One of two folding blades on a lift propeller that turns clockwise, seen from above, on a crop-spraying aircraft: together they lift 90 N at 2,900 rpm and 181 N at 4,100 rpm. The blade swings on an upright pivot 34 mm from the shaft, on a bush 10 mm across and 6 mm long, in a slot 8.7 mm high that also holds two 1 mm washers and 0.7 mm of spring; a block whose face lies 15.75 mm from the pivot, toward the shaft, stops it when folded. It must sweep within 430 mm of the shaft to clear the next rotor, withstand sun, grit and spray, and be cheap enough to replace after a strike, at 4,000 a year.

Cheap replacement and 4,000 a year call for moulding, in glass-filled nylon. The mould's halves part along the twisted chord.

The tip is 347 mm from the pivot, so the propeller measures 762 mm. The chord is widest, 67 mm in plan, at 115 mm out. Pitch falls from 20.5 degrees near the root to 10 at the tip, as the air meets the faster sections at a flatter angle. From 78 mm out the edges are 0.9 mm thick, so that they fill.

The root is 6 mm thick to suit the slot, and its round end of 15 mm radius turns clear of the block. About 75 g at 0.17 m from the shaft pulls 2.3 kN at full speed; beside the reamed 10 mm eye that is 2,300/(20 × 6) = 19 MPa. I gate at the root's end, so the flow rejoins outboard of the eye, away from the material that bears on the bolt. Bending at the neck still needs a spin test.

CAD program (CadQuery, mm):

```python
"""Blade CW."""

import math
import cadquery as cq

BUSH_D = 10
ROOT_R = 15
ROOT_T = 6
BLADE_ROWS = [(8, 14.3, -14.3, 5.8, 0, 0, 5.4), (20, 14.4, -14.5, 5.8, 0, 0, 5.2), (35, 15.6, -18.8, 5.8, 7, -0.8, 3.8), (54, 18, -31, 5.7, 17, -0.6, 1.6), (78, 21, -44, 5.4, 20.5, 1, 0.9),
              (115, 22, -45, 4.6, 19, 2, 0.9), (165, 21, -41, 4, 16.5, 2, 0.9), (220, 19, -35, 3.5, 14.5, 2, 0.9), (270, 16, -29, 3, 12.5, 2, 0.9), (312, 12, -23, 2.5, 11.5, 2, 0.9),
              (335, 6, -19, 2.1, 10.5, 2, 0.9), (347, -3, -16, 1.6, 10, 2, 0.9)]


def tan(degrees):
    return math.tan(math.radians(degrees))


def blade_section(row):
    x, lead, trail, thick, angle, rise, land = row
    shape = [(0, 0), (0.05, 0.52), (0.15, 0.86), (0.32, 1), (0.55, 0.82), (0.8, 0.42), (1, 0)]  # share of the chord, share of the thickness

    def skin(side, share):
        return [(y := lead + (trail - lead) * u, rise + y * tan(angle) + side * (land / 2 + share * t * (thick - land))) for u, t in shape]

    camber = 0.48 if angle else 0  # outboard of the root the face is nearly flat
    back, face = skin(1, 0.5 + camber), skin(-1, 0.5 - camber)
    return (
        cq.Workplane("YZ", origin=(x, 0, 0))
        .spline(back)
        .threePointArc((trail - land / 8, rise + trail * tan(angle)), face[-1])
        .spline(face[::-1])
        .threePointArc((lead + land / 8, rise + lead * tan(angle)), back[0])
        .close()
        .val()
    )


def make_blade_ccw():
    root = (
        cq.Workplane("XY")
        .moveTo(0, -ROOT_R)
        .lineTo(17 - 3, -ROOT_R)
        .tangentArcPoint((3, 3))
        .lineTo(17, ROOT_R - 3)
        .tangentArcPoint((-3, 3))
        .lineTo(0, ROOT_R)
        .threePointArc((-ROOT_R, 0), (0, -ROOT_R))
        .close()
        .extrude(ROOT_T / 2, taper=1, both=True)
    )
    bore = cq.Workplane("XY").circle(BUSH_D / 2).extrude(ROOT_T, both=True)
    return root.union(cq.Solid.makeLoft([blade_section(row) for row in BLADE_ROWS])).cut(bore)


result = make_blade_ccw().mirror("XZ")
```
